Closes the front of an electric cylinder's barrel, guides its rod and keeps workshop dust out. Stations run rearward from the barrel's front face.
- Barrel: seat of 70, 9 deep, then a 63 bore. The joint must be sealed.
- Flange, bolted on from the front: 18 thick, bore 64, with a recess of 74 x 5.05 in its rear face to hold this piece.
- Station plate ahead of the flange: 64 bore, to be entered by 5 mm.
- Rod: 47.9, sliding 100 mm, in a pressed bronze bush of 54 outside and 28 long.
- Rod wiper: 48 x 56, body 5 wide, changed in the rental firm's workshop.
- Piston buffer: a ring of 46 x 56 that must meet its stop at 15. The drive may coast into it with 14 J.

Yearly need: 450.

Everything here is round about one axis, so I turn it from 6061 tube and anodise it. The spigot and the bush seat are cut in one chucking, which keeps the rod true to the barrel.

From the front, the nose is 63.94 across and stands 5 proud of the flange to enter the station plate. A collar of 73.8 x 5 drops into the flange's recess, so the cover needs no screws of its own, and a blow from the piston passes through it into the flange. Behind it a 69.94 spigot, 8 long, fills the barrel's seat. It has a groove of 67 x 2.8 for an O-ring of 2 mm cord, squeezed by a quarter. A sleeve of 62.4 then runs on to station 15, where the buffer stops.

The bush rests against a step of 49 bore, which takes the buffer's push. The wiper snaps into a groove of 56, 2 mm behind the front face, and can be picked out once the cover is off.

CAD program (CadQuery, mm):

```python
"""Front cover. z runs rearward from its own front face, which lies at station -23: station = z - 23."""

import math
import cadquery as cq

LEAD_IN = 0.5  # chamfer on bores, spigots and shaft ends
EDGE_BREAK = 0.3
WIDE_SLIP = 0.06  # play of turned pilots over 60 across
FLANGE_T = 18
SEAT_D = 70
FRONT_SEAT = 9
NOSE_D, NOSE_OUT = 64, 5
COLLAR_D = 74
COLLAR_T = 5
COLLAR_PLAY = 0.2
SPIGOT_GAP, SLEEVE_D = 1, 62.4
BUSH_D, BUSH_LENGTH = 54, 28
FRONT_COVER_AT, FRONT_COVER_LENGTH = -FLANGE_T - NOSE_OUT, 38
WIPER_D = 56
WIPER_W = 5
WIPER_Z = 2
WIPER_MOUTH = 53
ROD_PASSAGE = 49
O_RING_D = 67
O_GROOVE_W = 2.8
FRONT_O_RING_AT = 4.5
ROD_D = 48


def stepped(lands, start, chamfer, side):
    """The (diameter, z) corners of a row of lands (diameter, where it ends[, its own chamfer]), with each proud edge chamfered."""
    corners = []
    for k, (d, end, *own) in enumerate(lands):
        size = own[0] if own else chamfer
        rises = [side * (d - lands[n][0]) / 2 if 0 <= n < len(lands) else size for n in (k - 1, k + 1)]
        first, last = (min(max(rise, 0), size) for rise in rises)
        for corner in ((d - 2 * side * first, start), (d, start + first), (d, end - last), (d - 2 * side * last, end)):
            if not corners or math.dist(corner, corners[-1]) > 1e-6:
                corners.append(corner)
        start = end
    return corners


def shaft(*lands, start=0, chamfer=LEAD_IN):
    return stepped(lands, start, chamfer, 1)


def bore(*lands, start=0, chamfer=LEAD_IN):
    return stepped(lands, start, chamfer, -1)


COVER_FACE = -FRONT_COVER_AT
FRONT_COVER_OUTSIDE = shaft((NOSE_D - WIDE_SLIP, COVER_FACE - COLLAR_T), (COLLAR_D - COLLAR_PLAY, COVER_FACE, EDGE_BREAK),
                            (SEAT_D - WIDE_SLIP, COVER_FACE + FRONT_SEAT - SPIGOT_GAP), (SLEEVE_D, FRONT_COVER_LENGTH))
FRONT_COVER_INSIDE = bore((WIPER_MOUTH, WIPER_Z + WIPER_W), (ROD_PASSAGE, FRONT_COVER_LENGTH - BUSH_LENGTH, 0), (BUSH_D, FRONT_COVER_LENGTH))
FRONT_O_GROOVE = (O_RING_D, COVER_FACE + FRONT_O_RING_AT - O_GROOVE_W / 2, O_GROOVE_W)
WIPER_GROOVE = (WIPER_D, WIPER_Z, WIPER_W)


def half_section(outside, inside):
    """What lies between two turned contours, ready to revolve about z."""
    return cq.Workplane("XZ").polyline([(d / 2, z) for d, z in outside + inside[::-1]]).close()


def ring_section(d1, d2, z, width):
    """A plain ring or groove between two diameters, ready to revolve about z."""
    small, large = sorted((d1, d2))
    return half_section([(large, z), (large, z + width)], [(small, z), (small, z + width)])


cover = (
    half_section(FRONT_COVER_OUTSIDE, FRONT_COVER_INSIDE).revolve(360, (0, 0), (0, 1))
    .cut(ring_section(SEAT_D, *FRONT_O_GROOVE).revolve(360, (0, 0), (0, 1)))
    .cut(ring_section(ROD_D, *WIPER_GROOVE).revolve(360, (0, 0), (0, 1)))
)

result = cover
```
